Hoses for the gripper of a press tending arm pass through its elbow into the forearm. They need a smooth way of their own, apart from the motor cables wound around it. The part turns with the forearm, by ±190°.

Distances are rearward from the front face of the forearm's hub.

- Hub bore: 54 mm, 28 mm long. The part goes in from the front.
- Rear cover: a bush with a 54.1 mm bore from 162 to 164.6 mm, and an O-ring of 53.5 mm inside diameter at 160.8 mm that seals on this part.
- A band clip for a 54 mm pipe grips it at 144 mm.
- Clear way inside: at least 45 mm.
- Up to 72 rpm; only cable forces.
- 1500 a year.

The hub's 54 mm bore limits the outside, because everything behind the front end has to pass through it. I make the pipe 53.8 mm there, with a 50 mm bore and a 1.9 mm wall.

The part that sits in the hub is 54.09 mm, a press fit over 28 mm, of which the first 2 mm are a ramp. That holds it without screws in a wall too thin for threads. Even if the pipe took all of the squeeze, it would see about 115 MPa, which 6061-T6 carries. A 57 mm collar, 4 mm long, stops on the hub's face.

The pipe is 168.5 mm long and ends level with the bush. The bush supports its far end with 0.15 mm of air all round. It is turned from tube and anodised, which gives the O-ring a hard track. The edges are chamfered where it enters that ring.

The model, in build123d:

```python
"""J4 pipe, along z, which points forward; the front face of the forearm's hub lies at z = 268."""

import math
from collections import namedtuple
from build123d import *

Hole = namedtuple("Hole", "at out d depth thread ream counterbore countersink", defaults=(0, False, (0, 0), 0))
Round = namedtuple("Round", "start outside inside grooves", defaults=((), ()))  # a turned shape; steps: (diameter, up to z); grooves: (root diameter, middle, width)
Gear = namedtuple("Gear", "module teeth shift stub thin", defaults=(0, 0, 0.05))  # stub: modules turned off the tips; thin: taken off each tooth for backlash
Ring = namedtuple("Ring", "pinion teeth offset inner outer")  # a face gear, and the offset of its pinion
WAYS = {sign + name: Vector(*(float(sign + "1") * (k == i) for k in range(3))) for i, name in enumerate("XYZ") for sign in "+-"}
PITCH = {2.5: 0.45, 3: 0.5, 4: 0.7, 5: 0.8, 6: 1, 8: 1.25, 10: 1.5, 16: 2}
REAMER_STOCK, REAMER_STOP = 0.5, 0.5  # a large reamer takes this off the diameter, and stops this short of the drill's point
GROOVE_W = 2.4
GROOVE_H = 1.35


def polar(r, angle, centre=(0, 0)):
    return centre[0] + r * math.cos(math.radians(angle)), centre[1] + r * math.sin(math.radians(angle))


def on(way, level, points=((0, 0),), frame=Location()):
    """Places on the face that looks that way; a point gives the two other coordinates, in the order x, y, z."""
    k, plane = "XYZ".index(way[1]), Plane(frame)
    out = plane.from_local_coords(WAYS[way]) - plane.origin
    return [(plane.from_local_coords((*p[:k], level, *p[k:])), out) for p in points]


def tapped(places, m, length, **more):
    return [Hole(*p, m, length + 3 * PITCH[m], length, **more) for p in places]


def tip_radius(gear):
    return gear.module * (gear.teeth / 2 + 1 + gear.shift - gear.stub)


def pinion_height(ring):
    """From the root plane of a face gear to its pinion's axis."""
    return tip_radius(ring.pinion) + 0.25 * ring.pinion.module


def bearing_to(a, b):
    return math.degrees(math.atan2(b[1] - a[1], b[0] - a[0]))


FOREARM_L = 700
FLANGE_X = 75
LEAD_IN = 0.5
RAMP = 2
PRESS = 0.02
ABOVE = 0.2
TIGHT, EASY = 0.01, 0.1  # a k5 journal or an N6 seat; a large milled seat for a bought unit
CLAMP_GAP, SHIM_T = 0.1, 0.5  # the air under a ring that clamps a bearing; the middle size of a ground shim, of 0.3 to 0.7 in steps of 0.01
LAY_PINION = Gear(0.8, 14, 0.3, thin=0.02)
FACE_PINION = Gear(1.5, 11, 0.45, 0.15, 0.06)
J4_RING, J5_RING = Ring(FACE_PINION, 72, -14, 54.5, 63), Ring(FACE_PINION, 51, -15, 40, 47)
J6_RING, FLANGE_RING = Ring(FACE_PINION, 38, 14, 31, 35.5), Ring(FACE_PINION, 47, 0, 34, 39.5)
WHEEL_KEY = 3
RING_KEY = 4
HEAD_KEY = 5
KEY_SEAT = {2: (1.2, 1), 3: (1.8, 1.4), 4: (2.5, 1.8), 5: (3, 2.3), 6: (3.5, 2.8), 8: (4, 4.3)}  # DIN 6885: depth in shaft and hub
J4_ROOT_X = 178
J4_BEARING_X = (231, 243)
J4_LID = 128
J4_BEARINGS = (68, 110)
J4_WHEEL_Z = 119
ROOT_X = (255, 268)
WALL_X = (554, 568)
WRIST_REAR = WALL_X[1] - FOREARM_L
J5_BEARING_V, J5_ROOT_V, J6_ROOT_V = (56, 71), 76, 79.5  # to the right of the wrist's centre
GEAR_FLOOR, PINION_BEARINGS, WHEEL_W, WHEEL_PLANES = 102, (54, 96), 8, (105, 114, 123)  # behind the wrist's centre
J5_BEARINGS = (PINION_BEARINGS[0], PINION_BEARINGS[1] - 6)  # the J5 pinion shaft has two ball bearings side by side
HEAD_X = (-40, 44)
J6_BEARING_X = (50, 58)
HEAD_KEY_V = (42.5, 54.5)
PINION_HUB, JOURNAL, LAY_JOURNAL, CROSS_JOURNAL, FLANGE_JOURNAL, NEEDLE_D, NEEDLE_W = 5, 10 + TIGHT, 9 + TIGHT, 12 + TIGHT, 60 + PRESS, 14, 13
J6_SEAT_D = 8
J6_KEY = 2
J6_RECESS = 3
J6_SEAT = (WHEEL_PLANES[2] - PINION_HUB, WHEEL_PLANES[2] + WHEEL_W - J6_RECESS - 0.5)
PINION_D = 2 * tip_radius(FACE_PINION)
J4_SHAFT, J5_SHAFT, J6_SHAFT = (  # the needles run on the shaft itself, which keeps the size of the pinion's root up to the rear bearing
    Round(start, ((PINION_D, front - 0.5), (NEEDLE_D, front + NEEDLE_W + 1), (NEEDLE_D - EASY, rear), (JOURNAL, end))) for start, (front, rear), end in (
        (49, J4_BEARINGS, J4_LID - 1), (36.5, J5_BEARINGS, WHEEL_PLANES[0] + WHEEL_W + WHEEL_KEY), (24, PINION_BEARINGS, J6_SEAT[0])))
J6_SHAFT, J6_SHAFT_HOLE = J6_SHAFT._replace(outside=(*J6_SHAFT.outside, (J6_SEAT_D - TIGHT, J6_SEAT[1]))), tapped(on("+Z", J6_SEAT[1]), 3, 7.5)
LAYSHAFT = Round(GEAR_FLOOR - 6, ((6, GEAR_FLOOR), (8.5, WHEEL_PLANES[0] - 0.5), (2 * tip_radius(LAY_PINION), WHEEL_PLANES[1]), (LAY_JOURNAL, 127), (8.9, -WRIST_REAR), (6, 5 - WRIST_REAR)))
CROSS_TEETH, CROSS_BEARINGS, CROSS_END = (33, 41), (42, 48, 70), 88
CROSS_SPAN = CROSS_BEARINGS[2] - CROSS_BEARINGS[1] - 6
CROSS_SHAFT = Round(CROSS_TEETH[0], ((PINION_D, CROSS_TEETH[1]), (14, CROSS_BEARINGS[0]), (CROSS_JOURNAL, CROSS_END - 0.5)))
J4_HUB_END = J4_ROOT_X - J4_BEARING_X[1] + CLAMP_GAP
RING_BLANKS = {
    J4_RING: Round(J4_HUB_END, ((110 + PRESS, J4_ROOT_X - J4_BEARING_X[0]), (119, -8), (2 * J4_RING.outer, 0)), ((85, 0),)),
    J5_RING: Round(CROSS_BEARINGS[0] - J5_ROOT_V, ((35 - TIGHT, J5_BEARING_V[1] - J5_ROOT_V + SHIM_T), (58, -4), (2 * J5_RING.outer, 0)),
                   ((24 - TIGHT, -6 - CROSS_SPAN), (21, -6), (24 - TIGHT, 0))),
    J6_RING: Round(-3, ((2 * J6_RING.outer, 0), (24, CROSS_END - J6_ROOT_V)), ((CROSS_JOURNAL, CROSS_END - J6_ROOT_V),)),
    FLANGE_RING: Round(pinion_height(FLANGE_RING) - J6_BEARING_X[0], ((67, -5), (2 * FLANGE_RING.outer, 0)), ((FLANGE_JOURNAL - 3 * PRESS, 0),))}
J4_PIPE = Round(103.5, ((53.8, J4_BEARING_X[1] - 3), (54 + 4.5 * PRESS, ROOT_X[1]), (57, ROOT_X[1] + 4)), ((50, ROOT_X[1] + 4),))
TOOL_FLANGE = Round(HEAD_X[0] + 1, ((55, 6), (FLANGE_JOURNAL, J6_BEARING_X[1]), (66, 60), (70, FLANGE_X)), ((50, FLANGE_X),), ((58.8, pinion_height(FLANGE_RING) - 0.7, 1.6),))
KEYS = {J4_SHAFT: (JOURNAL, WHEEL_KEY, J4_WHEEL_Z, J4_WHEEL_Z + WHEEL_W), CROSS_SHAFT: (CROSS_JOURNAL, RING_KEY, 79, 87), TOOL_FLANGE: (FLANGE_JOURNAL, RING_KEY, 16, 36),
        RING_BLANKS[J5_RING]: (35 - TIGHT, HEAD_KEY, *(v - J5_ROOT_V for v in HEAD_KEY_V)), LAYSHAFT: (LAY_JOURNAL, WHEEL_KEY, WHEEL_PLANES[1] + 2, WHEEL_PLANES[1] + 2 + WHEEL_W),
        J5_SHAFT: (JOURNAL, WHEEL_KEY, WHEEL_PLANES[0], WHEEL_PLANES[0] + WHEEL_W), J6_SHAFT: (J6_SEAT_D - TIGHT, J6_KEY, J6_SEAT[1] - WHEEL_W, J6_SEAT[1])}  # shaft, width, from, to


def across(way, level=0):
    """The sketch plane square to that axis, with the two other coordinates in the order x, y, z."""
    return {"X": Plane.YZ.offset(level), "Y": Plane.XZ.offset(-level), "Z": Plane.XY.offset(level)}[way]


def polygon(points):
    return Face(Wire.make_polygon([p for p, q in zip(points, [*points[1:], points[0]]) if math.dist(p, q) > 1e-6]))


def belt(circles, grow=0):
    """The outline that runs anticlockwise round circles (u, v, radius); a negative radius makes a hollow corner."""
    circles = [(u, v, r + grow) for u, v, r in circles]
    normals = [bearing_to(a, b) - math.degrees(math.acos((a[2] - b[2]) / math.dist(a[:2], b[:2]))) for a, b in zip(circles, [*circles[1:], circles[0]])]
    edges = []
    for k, c in enumerate(circles):
        after, sweep_angle = circles[(k + 1) % len(circles)], (normals[k] - normals[k - 1]) % 360 - 360 * (c[2] < 0)
        edges.append(Edge.make_three_point_arc(*(polar(c[2], normals[k - 1] + sweep_angle * f, c) for f in (0, 0.5, 1))))
        edges.append(Edge.make_line(polar(c[2], normals[k], c), polar(after[2], normals[k], after)))
    return Face(Wire(edges))


def spun(points, place=Location()):
    """A solid of revolution about z through corners (radius, z) or (radius, z, fillet)."""
    face = polygon([p[:2] for p in points])
    for r, z, size in (p for p in points if len(p) == 3):
        face = face.fillet_2d(size, [face.vertices().sort_by_distance((r, z, 0))[0]])
    return place * Solid.revolve(Plane.XZ * face, 360, Axis.Z)


def half_section(shape, lead_in=LEAD_IN):
    """The corners (radius, z) of a turned shape, with a lead-in on every outside edge and a ramp at a slight step."""
    sides = []
    for steps in (shape.outside, shape.inside or ((0, shape.outside[-1][1]),)):
        starts = [shape.start, *(z + RAMP * (abs(after - d) < 0.3) for (d, z), (after, _) in zip(steps, steps[1:]))]
        sides.append([(d / 2, level) for (d, z), z0 in zip(steps, starts) for level in (z0, z)])
    sharp, points = [Vector(*p) for p in sides[0] + sides[1][::-1]], []
    for a, b, c in zip([sharp[-1], *sharp], sharp, [*sharp[1:], sharp[0]]):
        size = min(lead_in, round((b - a).length / 4, 1), round((c - b).length / 4, 1))
        broken = b.X > 0 and size and (b - a).cross(c - b).Z > 0
        points += [b + (a - b).normalized() * size, b + (c - b).normalized() * size] if broken else [b]
    return [(p.X, p.Y) for p in points]


def section_of(shape, lead_in=LEAD_IN):
    section = polygon(half_section(shape, lead_in))
    for d, middle, width in shape.grooves:
        section -= Pos(d / 2 + 2, middle) * Face.make_rect(4, width)
    return Plane.XZ * section


def cut(*tools):
    add(list(tools), mode=Mode.SUBTRACT)


def drill(*patterns):
    """Holes with their drill points, counterbores and countersinks; threads stand at the major diameter."""
    for holes in filter(None, patterns):
        tools = []
        for h in holes:
            r, core = h.d / 2, (h.d - PITCH[h.d]) / 2 if h.thread else (h.d - REAMER_STOCK * (h.ream and h.d > 13)) / 2
            wide, deep = h.counterbore[0] / 2, h.counterbore[1]
            mouth = [(wide, -ABOVE), (wide, deep), (r, deep)] if deep else [(h.countersink / 2 + ABOVE, -ABOVE), (r, h.countersink / 2 - r)] if h.countersink else [(r, -ABOVE)]
            full = h.thread or h.depth - REAMER_STOP
            thread = [(r, full), (core, full)] if core < r else []
            tools.append(spun([(0, -ABOVE), *mouth, *thread, (core, h.depth), (0, h.depth + 0.6 * core)], Plane(h.at, z_dir=-h.out).location))
        cut(*tools)


def ringed(circles, grow=0):
    return belt(circles, grow) if len(circles) > 1 else Face(Wire.make_circle(circles[0][2] + grow))


def groove(*grooves):
    cut(*(g.face * Solid.extrude((ringed(g.circles, GROOVE_W / 2) - ringed(g.circles, -GROOVE_W / 2)).face(), (0, 0, -GROOVE_H)) for g in grooves))


def keyseat(d, width, start, end):
    """The milled seat in a shaft, on +x; its round ends lie beyond the key."""
    return Solid.extrude(across("X", d / 2 - KEY_SEAT[width][0]) * belt([(0, start, width / 2), (0, end, width / 2)]), (width, 0, 0))


shape = J4_PIPE
holes = ()
lead_in = LEAD_IN
face_groove = None

with BuildPart() as piece:
    revolve(section_of(shape, lead_in), Axis.Z)
    drill(holes)
    if shape in KEYS:
        cut(keyseat(*KEYS[shape]))
    if face_groove:
        groove(face_groove)

result = piece.part
```
